A robot station stands on four screw-in levelling feet, and each needs something solid to screw into. That is your part: 480 a year.

It sits in an inside corner of the base, where two upright 10 mm steel walls meet at 90°, and is welded to both. Take the two inner wall faces and the floor as datums. The foot's axis is 38 mm from each wall. Its thread is M20 × 1.5 and starts 18 mm above the floor; the part's underside is to be 40 mm up, to leave room for levelling.

A lock nut, 30 across flats and 10 high, is tightened on top through a 50 mm hole in the deck above. In a hard stop of the robot one foot pushes up with about 3 kN. The floor is wiped with water.

What matters here is thread length and a stiff path to two walls. I use a plain square of S235, 76 × 76 × 20 mm, laser-cut and then tapped through the middle. Half of 76 is 38, so pushing the pad into the corner puts the thread on the foot's axis without a jig.

The corners stay square so that two full edges lie against the walls for welding. At 20 mm the thread has 13 turns, one full screw diameter.

If only one edge carried the load, 3 kN at 38 mm would give 114 N m. On a section 76 wide and 20 thick that is 22 MPa, and in fact two edges share it.

The top is flat for the lock nut. The piece is small enough to be tumbled. It is welded in bare, and then powder-coated with the base against the damp, with its thread plugged.

CAD program (CadQuery, mm):

```python
"""Foot pad. The origin is the middle of its underside, 40 above the floor and 38 from each wall; z points up."""

import cadquery as cq

PAD = 76
PAD_T = 20
JACK_M = 20

result = (
    cq.Workplane("XY")
    .rect(PAD, PAD)
    .circle(JACK_M / 2)
    .extrude(PAD_T)
)
```
